On top of a street sweeper, a thin sheet-steel wing juts rearward from the sensor mast, and two side struts, its only hold on the mast, must stop it drooping or shaking; 400 a year. Take the wing's flat underside, at the mast's rear face, as datum. The mast's side walls are 120 mm apart outside, and their top edge lies 28 mm below the datum. The wing is flat for 170 mm rearward and then bends down to a lip, 210 mm back, whose lower edge is 41 mm below the datum. Its side skirts are 194 mm apart outside. The plastic roof beneath slopes; it lies 106 mm below the datum at 260 mm back and 117 mm below at 184 mm back, and must not be rubbed. Somebody may lean on the lip with 100 N. Wind, rain and vibration.

A strut standing on edge is far stiffer than more sheet in the wing, so each is a flat blade of 4.8 mm S235, laser-cut and welded. It lies against the mast's side wall, inside the wing's skirts, and its top edge follows the wing's underside for 228 mm. It laps the mast wall by 76 mm in length.

At the mast's rear face the blade is 46 mm high. Half of 100 N at 210 mm gives 10.5 N m, and 10.5 N m / 1680 mm³ is only 6 MPa. The thickness is there for welding and against shaking.

Toward the rear the blade turns down into a leg, 76 mm wide at its foot. The foot stops about 2 mm above the roof: vibration doesn't rub the paint, but a heavy push on the wing lands there before the sheet bends for good.

CAD program (FreeCAD, mm):

```python
"""Wing strut. x runs through its thickness, y forward, z up from the road; the datum, the wing's underside at the mast's rear face, is at y = 524, z = 1268.1."""

import FreeCAD as App
import Part
from FreeCAD import Vector

T2 = 1.9
T5 = 4.76
EDGE_BREAK = 0.3  # cut edges of sheet and tube that a hand meets are brushed off by so much
ROOF = {264: 1162.0, 340: 1151.6}  # height of the hood's roof at y, on its middle line
ROOF_GAP = 1.5
WING_FOOT = 1229
WING_TOP = 1270


def over_roof(y):
    return (y, ROOF[y] + ROOF_GAP)


def contour(*points):
    """A polygon across x."""
    corners = [Vector(0, y, z) for y, z in points]
    return Part.Face(Part.makePolygon(corners + corners[:1]))


def break_edges(sheet, size):
    """Chamfers a sheet's cut edges."""
    return sheet.makeChamfer(size, [e for e in sheet.Edges if e.Length > 10])


edge = EDGE_BREAK

part = contour(
    over_roof(264),
    (345, WING_FOOT),
    (372, WING_TOP - T2),
    (600, WING_TOP - T2),
    (600, 1222),
    (420, 1222),
    over_roof(340),
).extrude(Vector(T5, 0, 0))

inner_corner = [e for e in part.Edges if e.CenterOfMass.distanceToPoint(Vector(T5 / 2, 420, 1222)) < 0.01]
part = part.makeFillet(10, inner_corner)
part = break_edges(part, edge)

result = part
Part.show(result)
```
